The front of a servo drive, 76 mm wide, 252 high and 23 deep, guards 310 V terminals and carries a keypad flap and a terminal door; 10,000 a year. Given as depth, distance from the right and height, it hooks into case windows at depth 27.2, at heights 38 to 52 and 196 to 210 on the right and 21 to 35 across in the roof, and screws by M3 to posts at (24, 69.5, 39) and (24, 69.5, 198). Ports need openings 5.5 to 22 across, at heights 11 to 71, 76 to 111, 114 to 133 and 137 to 172; a display board at depth 11.5, held by four 2.2 mm tapping screws 10 and 58 across at heights 195 and 241, has digits at height 221 to 235, five keys at 208 and a lamp 19 across at 182; twelve terminals, 10 apart about height 107 and 39 to 54 across, send wires out to the left, and a charge lamp shines forward beside them, 34.9 across at height 77. The flap's 4 mm pins turn at depth 6, height 247.6, the door's 3.2 mm eyes at depth 4.6, 71.9 across, between heights 30 and 171, and an earth tab fills the lower left corner to height 15.

Openings, hinges and snaps nearly all face forward or back, so one moulding in flame-retardant PC-ABS, drawn front to rear, holds them. Slides are needed only for the hook barbs and the flap's hinge eyes. Walls are 2.2 mm with 0.6° of draft.

The keypad face lies 1.8 mm back, under a 1.6 mm flap, and the keys sit in a well whose floor is 5 mm back. Two small cones beside the hinge eyes press on the flap's ears, so that it stays open.

Behind the door a tray lies 9 mm deep. From there each wire runs to the left in its own duct, 8.6 mm wide and down to 18 mm, so the door swings over the wires and neighbouring poles stay parted.

Three arms, 1.3 mm thick, hook 0.8 mm into the case windows. Two M3 screws sit at the bottom of deep sleeves and fix the left side, which has no case wall to hook into. The lower left corner is cut away for the earth tab.

The part in CadQuery (millimetres):

```python
"""Front panel."""

import math
import cadquery as cq

BOARD_T = 1.6
HEIGHT = 252
WALL, GAP = 2.2, 0.2
PLATE_FRONT = 24
EARTH_Y = (55, 76)
EARTH_Z = (2.8, 15)
EARTH_FACE = 1
PANEL_DEPTH, PANEL_W, PANEL_R = 23, 76, 3
PANEL_SCREWS = ((69.5, 39), (69.5, 198))
HOOKS_Z, HOOK_TOP_Y, HOOK_CATCH = ((38, 52), (196, 210)), (21, 35), 27.3
LID_T, FLAP_FROM, FLAP_ARM = 1.6, 189, 4.4  # the arm is the flap's edge beyond its axis, which lands on the roof
FLAP_AXIS, FLAP_EAR = (LID_T + FLAP_ARM, HEIGHT - FLAP_ARM), (LID_T + 2 * FLAP_ARM, HEIGHT - 2 * FLAP_ARM)
DOOR_Y, DOOR_GAP, DOOR_Z, DOOR_AXIS, TRAY_AT = 31.5, 3, (30, 171), (4.6, 71.9), 9
DOOR_EDGE, NAIL_LIP = DOOR_Y + DOOR_GAP, 1  # a nail hooks behind the lip on the free edge
DUCT_FLOOR = 18
DUCT_W = 8.6
DUCT_WALL = 1.7
FLAP_PIN_D = 4
DOOR_PIN_D = 3
DOOR_PIN_L = 1.7
HINGE_PLAY = 0.2
FLAP_PIP_D, FLAP_PIP_ARM, FLAP_PIP_DRAFT, FLAP_PINCH = 2, 3.3, 35, 0.25  # two pips spread the tips of the flap's ears, so that it stays where it is put
TONGUE_Y = DOOR_EDGE + NAIL_LIP
TONGUE_W = 5
FLAP_OPEN = 92
PORT_Y = (5.5, 22)
PORTS = {"bus": (137, 172), "setup": (114, 133), "encoder": (76, 111), "control": (11, 71)}
LAMP_AT, BADGE, BADGE_DEPTH = (19, 182), ((33, 53), (13, 22)), 0.4
DIGITS_Y, DIGITS_Z, KEYS_Y, KEYS_Z = (7.5, 60.5), (221, 235), (14, 24, 34, 44, 54), 208
MODULE_H = 12
MODULE_SEAT = 51
POWER_Y = MODULE_SEAT - MODULE_H  # the power board's back
SPACER_L = 30
CONTROL_Y = POWER_Y - BOARD_T - SPACER_L  # the control board's parts side
DISPLAY_X = 11.5
DISPLAY_SCREWS = ((10, 241), (58, 241), (10, 195), (58, 195))
TERMINALS = "L1C L2C L1 L2 L3 P D B N U V W".split()  # from the top
POLE_PITCH = 10
POLE_COUNT = len(TERMINALS)
STRIP_AT = (17, 107)
STRIP_W = 15
CHARGE_LAMP_AT, CHARGE_LAMP_H, CHARGE_LAMP_D = (25.5, 77), 2.5, 2.8  # beside the terminals


def mid(span):
    return (span[0] + span[1]) / 2


def prism(x, y, z, draft=0.0):
    """A box over three spans. With a draft it narrows from the first end of the X span to the second."""
    if not draft:
        spans = (x, y, z)
        return cq.Solid.makeBox(*(abs(b - a) for a, b in spans), cq.Vector(*(min(s) for s in spans)))
    ends = []
    for at in x:
        less = abs(at - x[0]) * math.tan(math.radians(draft))
        (y0, y1), (z0, z1) = ((a + less, b - less) for a, b in (y, z))
        ends.append(cq.Wire.makePolygon([cq.Vector(at, *p) for p in ((y0, z0), (y1, z0), (y1, z1), (y0, z1))], close=True))
    return cq.Solid.makeLoft(ends, True)


def pegs(d, places, along, length, draft=0.0):
    """Round pins, bosses or holes, from each place along a direction."""
    tip = d / 2 - length * math.tan(math.radians(draft))
    way = cq.Vector(*along)
    if draft:
        solids = [cq.Solid.makeCone(d / 2, tip, length, cq.Vector(p), way) for p in places]
    else:
        solids = [cq.Solid.makeCylinder(d / 2, length, cq.Vector(p), way) for p in places]
    return cq.Compound.makeCompound(solids)


def at_x(places, x):
    return [(x, y, z) for y, z in places]


KEY_FACE = LID_T + GAP
EAR_T, EAR_GAP, CHEEK = LID_T + 0.25, 0.25, 1.8
DOOR_PINS = [((*DOOR_AXIS, DOOR_Z[0]), (0, 0, 1)), ((*DOOR_AXIS, DOOR_Z[1]), (0, 0, -1))]
FLAP_PINS = [((FLAP_AXIS[0], EAR_T + GAP, FLAP_AXIS[1]), (0, -1, 0)), ((FLAP_AXIS[0], PANEL_W - EAR_T - GAP, FLAP_AXIS[1]), (0, 1, 0))]
FLAP_PIP_OFFSET = cq.Vector(FLAP_PIP_ARM * math.cos(math.radians(FLAP_OPEN / 2)), 0, -FLAP_PIP_ARM * math.sin(math.radians(FLAP_OPEN / 2)))
STRIP_Z = (STRIP_AT[1] - POLE_COUNT * POLE_PITCH / 2 - 0.6, STRIP_AT[1] + POLE_COUNT * POLE_PITCH / 2 + 0.6)
POLES_Z = [STRIP_AT[1] + ((POLE_COUNT - 1) / 2 - k) * POLE_PITCH for k in range(POLE_COUNT)]
STRIP_Y, DUCTS_Z = (POWER_Y - 0.5, POWER_Y + STRIP_W + 0.5), (POLES_Z[-1] - DUCT_W / 2, POLES_Z[0] + DUCT_W / 2)
TRAY_BACK, TONGUE_Z = TRAY_AT + 2, (mid(DOOR_Z) - TONGUE_W / 2, mid(DOOR_Z) + TONGUE_W / 2)
KEEPER_Z = (TONGUE_Z[0] - 1, TONGUE_Z[1] + 1)
HOOK_T, HOOK_BARB, HOOK_END = 1.3, 0.8, HOOK_CATCH + 4.5
KEY_FLOOR, KEY_WELL = 5, ((KEYS_Y[0] - 6, KEYS_Y[-1] + 6), (KEYS_Z - 6, KEYS_Z + 6))


def hook(inner, root):
    """(x, depth under the case's skin) of a snap arm; inner is the shell's wall there."""
    arm = inner + 0.1
    return [(root, 1.8), (PANEL_DEPTH, 1.8), (PANEL_DEPTH, arm), (HOOK_CATCH, arm), (HOOK_CATCH, inner - HOOK_BARB), (HOOK_CATCH + 0.6, inner - HOOK_BARB), (HOOK_CATCH + 2.8, arm), (HOOK_END, arm + 0.2),
            (HOOK_END, arm + HOOK_T - 0.1), (root, arm + HOOK_T + 0.2)]


panel = (
    cq.Workplane(obj=prism((PANEL_DEPTH, 0), (0, PANEL_W), (0, HEIGHT), 0.6))
    .edges("|Z").edges("<X").edges("<Y").fillet(PANEL_R)
    .cut(prism((PANEL_DEPTH, WALL), (WALL, PANEL_W - WALL), (WALL, HEIGHT - WALL), 0.6))
)

# keypad bay behind the flap
bay = (
    cq.Workplane("XZ")
    .moveTo(-1, FLAP_FROM)
    .lineTo(KEY_FACE, FLAP_FROM)
    .lineTo(KEY_FACE, HEIGHT - FLAP_ARM)
    .tangentArcPoint((FLAP_ARM - GAP, FLAP_ARM - GAP))
    .lineTo(FLAP_AXIS[0] + 0.5, HEIGHT - GAP)
    .lineTo(FLAP_AXIS[0] + 0.5, HEIGHT + 1)
    .lineTo(-1, HEIGHT + 1)
    .close()
    .extrude(-PANEL_W)
)
panel = (
    panel
    .union(prism((WALL - 0.5, KEY_FACE + WALL), (1.5, PANEL_W - 1.5), (FLAP_FROM - WALL, HEIGHT - 1.5)))
    .union(prism((WALL - 0.5, FLAP_AXIS[0]), (1.5, PANEL_W - 1.5), (FLAP_AXIS[1] + 1.4, HEIGHT - 1.5)))
    .cut(bay)
)
for (_, y, _), (_, way, _) in FLAP_PINS:
    span = tuple(sorted((y + way * 0.3, y - way * CHEEK)))
    panel = panel.union(prism((KEY_FACE + WALL - GAP, FLAP_EAR[0] + WALL), span, (FLAP_EAR[1] - WALL, HEIGHT - 1.5), 0.6))
for (_, y, _), (_, way, _) in FLAP_PINS:
    panel = panel.cut(prism((0, FLAP_EAR[0] + 0.3), (y, y + way * 3), (FLAP_EAR[1] - 0.5, HEIGHT)))
for place, way in FLAP_PINS:
    panel = panel.union(pegs(FLAP_PIP_D, [cq.Vector(*place) + FLAP_PIP_OFFSET], way, EAR_GAP + FLAP_PINCH, FLAP_PIP_DRAFT))
for place, way in FLAP_PINS:
    panel = panel.cut(pegs(FLAP_PIN_D + HINGE_PLAY, [cq.Vector(*place) - cq.Vector(*way) * CHEEK], way, CHEEK + 2))
panel = (
    panel
    .cut(prism((0, 8), DIGITS_Y, DIGITS_Z))
    .union(prism((KEY_FACE + WALL, KEY_FLOOR + 2), *((a - 2, b + 2) for a, b in KEY_WELL), draft=10))
    .cut(prism((KEY_FACE, KEY_FLOOR), *KEY_WELL, draft=10))
    .cut(pegs(4.2, at_x([(y, KEYS_Z) for y in KEYS_Y], KEY_FLOOR), (1, 0, 0), 2))
    .cut(pegs(3.2, at_x([LAMP_AT], 0), (1, 0, 0), WALL))
    .union(pegs(4.8, at_x(DISPLAY_SCREWS, KEY_FACE + WALL), (1, 0, 0), DISPLAY_X - KEY_FACE - WALL, 1))
    .cut(pegs(1.8, at_x(DISPLAY_SCREWS, DISPLAY_X), (-1, 0, 0), 7, 0.5))
)

# terminal bay behind the door
panel = (
    panel
    .union(prism((1, TRAY_BACK), (DOOR_Y - 2, PANEL_W - 1.5), (DOOR_Z[0] - 2, DOOR_Z[1] + 2), 0.6))
    .cut(prism((0, TRAY_AT), (DOOR_Y, PANEL_W + 2), DOOR_Z, 0.6))
)
for (x, y, z), (_, _, way) in DOOR_PINS:
    panel = panel.cut(prism((TRAY_AT + 2.5, x), (y - 2.5, y + DOOR_PIN_D / 2 + 0.2), sorted((z - way * 0.3, z + way * 2.7)), 1))
for z in (mid(DOOR_Z) - 30, mid(DOOR_Z) + 30):
    panel = panel.union(prism((TRAY_AT, LID_T), (DOOR_Y - 1, TONGUE_Y + 1.5), (z - 0.7, z + 0.7), 1))
panel = panel.union(prism((TRAY_BACK, DUCT_FLOOR + 2), (STRIP_Y[0], PANEL_W - 1.5), (DUCTS_Z[0] - DUCT_WALL, DUCTS_Z[1] + DUCT_WALL), 0.6))
for z in POLES_Z:
    panel = panel.cut(prism((TRAY_AT, DUCT_FLOOR), (STRIP_Y[0], PANEL_W + 2), (z - DUCT_W / 2, z + DUCT_W / 2), 0.6))
keeper = (
    cq.Workplane("XY", origin=(0, 0, KEEPER_Z[0]))
    .polyline([(TRAY_AT, TONGUE_Y - 1.3), (TRAY_BACK - 0.5, TONGUE_Y), (TRAY_BACK, TONGUE_Y), (TRAY_BACK, POWER_Y), (TRAY_AT, POWER_Y)])
    .close()
    .extrude(KEEPER_Z[1] - KEEPER_Z[0])
)
panel = (
    panel
    .cut(prism((TRAY_AT, PANEL_DEPTH), STRIP_Y, (STRIP_Z[0] - 0.4, STRIP_Z[1] + 0.4), -3))
    .cut(pegs(CHARGE_LAMP_D + 1.6, [(TRAY_BACK, POWER_Y - BOARD_T - CHARGE_LAMP_H, CHARGE_LAMP_AT[1])], (-1, 0, 0), TRAY_BACK - TRAY_AT, 10))
    .cut(keeper)
)
for place, way in DOOR_PINS:
    panel = panel.union(pegs(DOOR_PIN_D, [cq.Vector(*place) - cq.Vector(*way) * 0.5], way, DOOR_PIN_L + 0.5))
for (y, z), start in zip(PANEL_SCREWS, (TRAY_AT, KEY_FACE)):
    panel = (
        panel
        .union(pegs(10, [(start, y, z)], (1, 0, 0), PLATE_FRONT - start, 1))
        .cut(pegs(7, [(start, y, z)], (1, 0, 0), PLATE_FRONT - start - 2, 1))
        .cut(pegs(3.4, [(start, y, z)], (1, 0, 0), PLATE_FRONT))
    )

# ports and earth tab
panel = panel.union(prism((WALL, WALL + 2), (PORT_Y[1], PORT_Y[1] + 1.3), (PORTS["control"][0], PORTS["bus"][1])))
for span in PORTS.values():
    panel = panel.cut(prism((0, WALL), PORT_Y, span))
for a, b in (("control", "encoder"), ("encoder", "setup")):  # ribs behind the control board
    z = mid((PORTS[a][1], PORTS[b][0]))
    panel = panel.union(prism((WALL, PANEL_DEPTH - 8), (1.5, CONTROL_Y - BOARD_T + 0.02), (z - 0.7, z + 0.7), 0.55))
for depth, y in ((EARTH_FACE + 8, EARTH_Y[0] - 0.5), (PANEL_DEPTH + 1, PANEL_W - WALL - 0.8)):
    panel = panel.cut(prism((-1, depth), (y, PANEL_W + 2), (-2, EARTH_Z[1] + 0.5), 1))
panel = panel.cut(prism((0, BADGE_DEPTH), *BADGE))

# snap arms that reach into the case shell
for z in HOOKS_Z:
    arm = (
        cq.Workplane("XY", origin=(0, 0, z[0]))
        .polyline(hook(WALL, WALL - GAP))
        .close()
        .extrude(z[1] - z[0])
        .intersect(prism((0, HOOK_END), (0, 10), z, 0.55))
    )
    panel = panel.union(arm)
top_arm = (
    cq.Workplane("XZ", origin=(0, HOOK_TOP_Y[1], 0))
    .polyline([(x, HEIGHT - deep) for x, deep in hook(WALL + 0.1, KEY_FACE + WALL - GAP)])
    .close()
    .extrude(HOOK_TOP_Y[1] - HOOK_TOP_Y[0])
    .intersect(prism((0, HOOK_END), HOOK_TOP_Y, (HEIGHT - 10, HEIGHT), 0.55))
)

result = panel.union(top_arm)
```
